The side brush of a robot vacuum hangs from the last gear of its drive. Design that gear together with whatever carries the brush.

Distances run down from the gearcase's upper outer face, along the output axis.
- Upper wall: 0 to 1.8 mm, with a hole of 3.65 mm as upper bearing.
- Driving pinion: acetal, module 0.5, 12 teeth, 20°, shift +0.3, axis 14 mm away, face 8.8 to 12.3 mm.
- The wheel on that same pinion, 22.7 mm across, turns between 5.8 and 8.8 mm.
- Lower bearing: bronze bush, bore 6 mm, from 12.8 to 16.8 mm.
- Brush hub: square socket of 4.65 mm, from 17.4 to 21.4 mm, held by a 2.2 mm thread-forming screw from below that enters 5.3 mm.
- 0.03 N m running, 0.12 N m in a jam, 150 rpm; hair and damp outside.
- 200,000 a year.

Wheel and shaft are one PBT moulding, so no joint has to carry the torque. The 14 mm centre distance asks for 2 × 14 / 0.5 - 12 = 44 teeth, with a shift of -0.3 to match the pinion. The face is 3 mm. In a jam a tooth carries 0.12 / 0.011 = 11 N.

Upward, the neighbouring wheel passes 14 - 11.35 = 2.65 mm from the axis, so the shaft there is 4.6 mm across, which leaves 0.35 mm of air. It ends in a shoulder under the wall and a journal, which draft brings down to about 3.4 mm in the 3.65 mm hole.

Downward, a journal that tapers from 5.96 to about 5.87 mm runs in the bush, and a raised ring takes the thrust on it. The end is a 4.45 mm square, 4.2 mm long. 120 N mm in that square gives about 7 MPa of shear. A pilot hole 8.3 mm deep takes the screw with room to spare. A ring-shaped recess thins the wheel's web to 1.8 mm, so that it cools about as fast as the rim, which is 1.7 mm thick under the teeth. The solid middle, up to 8 mm across, cools last; a void there would lie on the axis, where torque hardly stresses it.

The damp decides the material: in PA6 the part would bind. PA6 swells by about 0.7% in room air and by over 2% when soaked. The journal has 6 - 5.95 = 0.05 mm of play at the bush's upper end, and would grow by 0.12 mm; the wheel's tips have 0.125 mm to the pinion's root, and would grow by 0.23 mm. PBT swells by less than 0.2%, or about 0.01 mm on the journal and 0.02 mm at the tips, and also runs well on acetal.

The model, in CadQuery:

```python
"""Brush gear, of PBT, since PA6 would swell and bind. Output wheel with its shaft; the brush is screwed onto the square end.

z runs down from the wheel's upper face, which lies 9.3 mm below the gearcase's upper outer face.
BRUSH_CASE_Z and SQUARE_END are heights of that outer face and of the square's end above the floor.
"""

from math import acos, cos, degrees, pi, radians, sin, tan
import cadquery as cq


def around(radius, angle):
    return radius * cos(radians(angle)), radius * sin(radians(angle))


DRAFT = 0.6
LEAD_IN = 0.3
SMALL_SCREW = 2.2  # thread-forming
PILOT = {SMALL_SCREW: 1.7}
GRIP = 8.3  # depth of a pilot hole
FINE = (0.5, 12, 44, 3.0)
SHIFT = 0.3
BACKLASH = 0.1
GEAR_GAP = 0.5
CASE_WALL = 1.8
BRUSH_CASE_Z = 26.6
SQUARE = 4.45
SQUARE_END = 5.2
BUSH = (6, 10, 4)


def turned(profile):
    """A profile of (radius, height) revolved about the z axis."""
    return cq.Workplane("XZ").polyline(profile).close().revolve(360, (0, 0), (0, 1))


def teeth(module, count, shift):
    """The outline of an involute wheel of 20 degrees, with a gap on +x."""
    pitch, pressure = module * count / 2, radians(20)
    base, tip, root = pitch * cos(pressure), pitch + module * (1 + shift), pitch - module * (1.25 - shift)
    thickness = module * (pi / 2 + 2 * shift * tan(pressure)) - BACKLASH / 2
    flank = [
        (r, degrees(thickness / 2 / pitch + tan(pressure) - pressure - tan(acos(base / r)) + acos(base / r)))
        for r in (base, (base + tip) / 2, tip)
    ]
    step, foot = 360 / count, flank[0][1]
    sketch = cq.Workplane("XY").moveTo(*around(base, step / 2 - foot))
    for k in range(count):
        middle = step * (k + 0.5)
        rise, fall = ([around(r, middle + side * half) for r, half in flank] for side in (-1, 1))
        sketch = (
            sketch.threePointArc(rise[1], rise[2])
            .lineTo(*fall[2])
            .threePointArc(fall[1], fall[0])
            .lineTo(*around(root, middle + foot))
            .lineTo(*around(root, middle + step - foot))
            .lineTo(*around(base, middle + step - foot))
        )
    return sketch.close()


def layer(train, number):
    """Where a gearcase's first, second ... row of gears begins, from the gearcase's upper outer face."""
    return CASE_WALL + GEAR_GAP + number * (train[3] + GEAR_GAP)


module, _, big, width = FINE
end = BRUSH_CASE_Z - layer(FINE, 2) - SQUARE_END
lean = tan(radians(DRAFT))

# toothed wheel with a ring-shaped recess
recess_depth = 1.2
recess_lean = recess_depth * tan(radians(5))
recess_radius = (module * big - 5) / 2
wheel = teeth(module, big, -SHIFT).extrude(width).cut(
    turned([
        (4, 0),
        (recess_radius, 0),
        (recess_radius - recess_lean, recess_depth),
        (4 + recess_lean, recess_depth),
    ])
)

# shaft, from the journal in the gearcase to the foot of the square
journal_end = 0.2 - layer(FINE, 2)
shoulder = CASE_WALL + 0.1 - layer(FINE, 2)
square_start = end - 4.2
bush_radius = (BUSH[0] - 0.04) / 2
shaft = turned([
    (0, journal_end),
    (1.8 + journal_end * lean, journal_end),
    (1.8 + shoulder * lean, shoulder),
    (2.3 + shoulder * lean, shoulder),
    (2.3, 0),
    (2.3, width),
    (4, width),
    (4, width + 0.3),
    (bush_radius - 0.3 * lean, width + 0.3),
    (bush_radius - (square_start - width) * lean, square_start),
    (0, square_start),
])

square = (
    cq.Workplane("XY", origin=(0, 0, square_start))
    .sketch()
    .rect(SQUARE, SQUARE)
    .vertices()
    .fillet(0.5)
    .finalize()
    .extrude(end - square_start, taper=DRAFT)
)

# pilot hole with a lead-in chamfer and draft
pilot_radius = (PILOT[SMALL_SCREW] - 0.1) / 2
wide = pilot_radius + (GRIP - LEAD_IN) * lean
pilot = turned([
    (0, end),
    (wide + LEAD_IN, end),
    (wide, end - LEAD_IN),
    (pilot_radius, end - GRIP),
    (0, end - GRIP),
])

result = wheel.union(shaft).union(square).cut(pilot)
```
